Needed: 200,000 a year of a smoked, translucent cap that closes the outer face of a toy's rear wheel. Two 3 mm lamps behind it, 16 from the axis, must glow through while hiding the inside.

Datum: the wheel's axis; z outward from the outer ends of its spokes (mm).
- Six spokes, 60° apart, end at z 0, where they are 1.6 thick, and can carry the cap. They run 8 deep behind that plane.
- The seat is a bore 42.3 across at z 0, opening to 43.0 at z 2.7. It ends at z 0 in a free edge that can be caught from behind.
- The wheel's outer face is at z 5.6.
- Nothing may stand beyond z 12.
- Fitted by hand, once, with no tools or glue; it must stay in when the toy is dropped.
- Moulds without slides are preferred.

Since this cap must snap in and survive drops, I choose smoked PC. Clear PS would crack at the snaps.

It is a shallow dome, 42 across and 1.3 thick, rising to z 7.7. Its skirt rests on the spoke ends at z 0, so a push from outside goes into the wheel.

Three arms, 4.5 wide and 1.05 thick, are slit out of the skirt and pass between the spokes. Their barbs catch 0.45 under the seat's edge, with 0.15 of play, and taper over 2.3 so that a thumb can press the dome home. The barbs stand 0.6 outside the dome's outline, so the mould's outer half reaches their catching faces without slides.

The arms are short. With a rigid root the strain would be 1.5 x 1.05 x 0.45 / 3.85² = 4.8 %. The dome gives a little too, so the real figure is lower, but it is high enough that fitting has to be tested.

CAD program (FreeCAD, mm):

```python
"""Wheel dome. Z runs outward along the wheel's axis; the spokes' outer ends, z 0 in the brief, are at SPOKE_Z = 13.9 here."""

import math
import FreeCAD as App
import Part
from FreeCAD import Vector

DRAFT = 1
DOME_R, DOME_RISE, DOME_WALL = 21, 3, 1.3
LIP_R = 21.15
SPOKE_Z = 13.9
SPOKES = 6
CATCH_Z, BARB_H, BARB_L = SPOKE_Z - 0.15, 0.45, 2.3  # the dome's barbs
ARMS, ARM_W, ARM_T, ARM_Z, ARM_SLIT, SHUT_OFF = 3, 4.5, 1.05, 17.6, 1, 3.5  # their arms, slit out of its skirt from ARM_Z down
ORIGIN, AXIS = Vector(0, 0, 0), Vector(0, 0, 1)


def tan(degrees):
    return math.tan(math.radians(degrees))


def flat(z, x, y, grow=0.0):
    """A rectangle at height z between the bounds x and y."""
    x0, x1 = x[0] - grow, x[1] + grow
    y0, y1 = y[0] - grow, y[1] + grow
    return Part.makePolygon([Vector(x0, y0, z), Vector(x1, y0, z), Vector(x1, y1, z), Vector(x0, y1, z), Vector(x0, y0, z)])


def joined(*wires):
    """The solid ruled from wire to wire."""
    return Part.makeLoft(list(wires), True, True)


def block(x, y, root, tip, draft=DRAFT):
    """A block or pocket with the bounds x and y at its tip, wider at its root."""
    return joined(flat(root, x, y, abs(tip - root) * tan(draft)), flat(tip, x, y))


def both(half):
    return -half, half


def arm_room(tip):
    """The width that one of the dome's arms takes, from its root down to tip."""
    return joined(*(flat(z, (DOME_R - 3, DOME_R + 2), both(ARM_W / 2), (z - ARM_Z) * tan(SHUT_OFF)) for z in (ARM_Z, tip)))


def outline(*points):
    """The line through points given as radius and height."""
    return Part.makePolygon([Vector(r, 0, z) for r, z in points])


def cap(top, r, z):
    """The arc that leaves the axis level at height top and ends at radius r and height z."""
    half = math.atan2(top - z, r)  # half the angle it spans
    radius = r / math.sin(2 * half)
    middle = Vector(radius * math.sin(half), 0, top - radius * (1 - math.cos(half)))
    return Part.Arc(Vector(0, 0, top), middle, Vector(r, 0, z)).toShape()


def turned(shape, angle):
    return shape.rotated(ORIGIN, AXIS, angle)


rim, tip = 18.6, CATCH_Z - BARB_L
profile = outline((DOME_R - ARM_T, ARM_Z), (DOME_R - ARM_T + 0.07, tip), (DOME_R - 0.1, tip), (LIP_R + BARB_H, CATCH_Z),
                  (DOME_R + 0.04, CATCH_Z), (DOME_R, ARM_Z), (DOME_R - ARM_T, ARM_Z))
arm = Part.Face(profile).revolve(ORIGIN, AXIS, 360)
arm = arm.common(turned(arm_room(tip), 180 / SPOKES))

skirt = outline((DOME_R - 0.05, rim), (DOME_R, ARM_Z), (DOME_R - 0.1, SPOKE_Z), (DOME_R - 1.15, SPOKE_Z), (DOME_R - DOME_WALL, ARM_Z))
profile = Part.Wire([
    cap(rim + DOME_RISE, DOME_R - 0.05, rim),
    *skirt.Edges,
    cap(rim + DOME_RISE - DOME_WALL, DOME_R - DOME_WALL, ARM_Z),
    outline((0, rim + DOME_RISE - DOME_WALL), (0, rim + DOME_RISE)).Edges[0],
])
dome = Part.Face(profile).revolve(ORIGIN, AXIS, 360)
dome = turned(dome, 180 / SPOKES)  # the seam falls in a slit, so the skirt's faces stay whole

slit = block((DOME_R - 3, DOME_R + 2), both(ARM_W / 2 + ARM_SLIT), SPOKE_Z, ARM_Z)
angles = [i * 360 / ARMS for i in range(ARMS)]
dome = dome.cut([turned(slit, 180 / SPOKES + angle) for angle in angles])  # an arm in every other gap between the spokes
dome = dome.multiFuse([turned(arm, angle) for angle in angles]).removeSplitter()

result = dome
Part.show(result)
```
